A motor's encoder has its own bearings and is bolted to the end of the motor shaft. Its housing must be kept from turning, yet follow the shaft's small wobble. Design the link between housing and motor, with all positions from the shaft's axis.

- Motor side: two posts at x = ±31.5, y = 0, with M3 threads.
- Encoder side: two 6 mm feet at x = 0, y = ±23.75, with M2.5 threads. Feet and posts face each other across the link.
- A 12 mm hub turns through the middle.
- The shaft may run 0.05 mm off centre at 3,000 rpm; the force on the encoder's bearings should stay below 10 N.
- The housing's angle must be adjustable by 4° each way.
- Room: a radius of 36.5 mm.
- 6,000 a year.

The link must be soft across the shaft and stiff round it. Straps along the sides of a square do this: they bend when the housing shifts sideways, but turning it pulls or pushes them lengthwise.

Eight straps, 1.2 mm wide, surround a stiff middle. Four next to the posts give in x, and four next to the feet give in y. For the stiffer set, 4 × 12 × 190,000 × 0.043/13³ = 180 N/mm, so 0.05 mm costs 9 N. The strap's bending stress is 3 × 190,000 × 1.2 × 0.05/13² = 200 MPa on every turn, which calls for hard spring steel. At 0.3 mm thick the sheet also gives along the shaft.

Everything lies in one plane, so 301 strip is pierced and blanked with no bending. Curved slots 3.2 mm wide at the posts give the 4° each way, and a 17 mm hole clears the hub.

The model, in CadQuery:

```python
"""Spring plate. A square frame of eight thin straps round a stiff middle. They bend under run-out and take torque lengthwise; the slots trim the encoder's zero."""

import math
import cadquery as cq

POST_PCD = 63
GASKET_HOLE_D = 3.2
SPRING_T, SPRING_FRAME, STRAP_W, STRAP_END, SPRING_CORE, SPRING_HOLE_D = 0.3, 47.5, 1.2, 19, 36, 17
SPRING_EYE, SPRING_TAB_W, SPRING_TAB_END, ZERO_ARC = 6.4, 11, 35.3, 8


def polar(r, angle):
    return r * math.cos(math.radians(angle)), r * math.sin(math.radians(angle))


def outline(points):
    """A closed wire through (u, v) corners; a third number rounds that corner."""
    corners = [cq.Vector(p[0], p[1], 0) for p in points]
    face = cq.Face.makeFromWires(cq.Wire.makePolygon(corners, close=True))
    for u, v, r in (p for p in points if len(p) > 2):
        corner = min(face.Vertices(), key=lambda c: math.hypot(c.X - u, c.Y - v))
        face = face.fillet2D(r, [corner])
    return cq.Workplane("XY").newObject([face.outerWire()]).toPending()


SPRING_SCREWS = [(0, SPRING_FRAME / 2), (0, -SPRING_FRAME / 2)]

a, out, inside, eye, core = SPRING_FRAME / 2, (SPRING_FRAME + STRAP_W) / 2, (SPRING_FRAME - STRAP_W) / 2, SPRING_EYE / 2, SPRING_CORE / 2
quarter = [(SPRING_TAB_END, SPRING_TAB_W / 2, 2), (out, SPRING_TAB_W / 2, 1), (out, out, 2), (eye, out, 1), (eye, a + eye, 1.5)]
half = quarter + [(-u, v, r) for u, v, r in reversed(quarter)]
window = [(STRAP_END - inside + core, core, 2), (STRAP_END, inside, 0.6)]

plate = (
    outline(half + [(-u, -v, r) for u, v, r in half])
    .extrude(SPRING_T)
    .pushPoints([(0, 0)])
    .circle(SPRING_HOLE_D / 2)
    .cutBlind(SPRING_T)
    .pushPoints(SPRING_SCREWS)
    .circle(2.7 / 2)
    .cutBlind(SPRING_T)
)

for turn, side in ((0, window + [(eye, inside, 1), (eye, a - eye, 1.5)]), (90, window)):
    opening = outline(side + [(-u, v, r) for u, v, r in reversed(side)]).extrude(SPRING_T)
    for angle in (turn, turn + 180):
        plate = plate.cut(opening.rotate((0, 0, 0), (0, 0, 1), angle))

r_mid, r_end, swing = POST_PCD / 2, GASKET_HOLE_D / 2, ZERO_ARC / 2
tip_x, tip_y = polar(r_mid, swing)
lead_x, lead_y = polar(r_end, swing + 90)
tip = (tip_x + lead_x, tip_y + lead_y)
slot = (
    cq.Workplane("XY")
    .moveTo(*polar(r_mid + r_end, -swing))
    .threePointArc((r_mid + r_end, 0), polar(r_mid + r_end, swing))
    .threePointArc(tip, polar(r_mid - r_end, swing))
    .threePointArc((r_mid - r_end, 0), polar(r_mid - r_end, -swing))
    .threePointArc((tip[0], -tip[1]), polar(r_mid + r_end, -swing))
    .close()
    .extrude(SPRING_T)
)
for middle in (0, 180):
    plate = plate.cut(slot.rotate((0, 0, 0), (0, 0, 1), middle))

result = plate
```
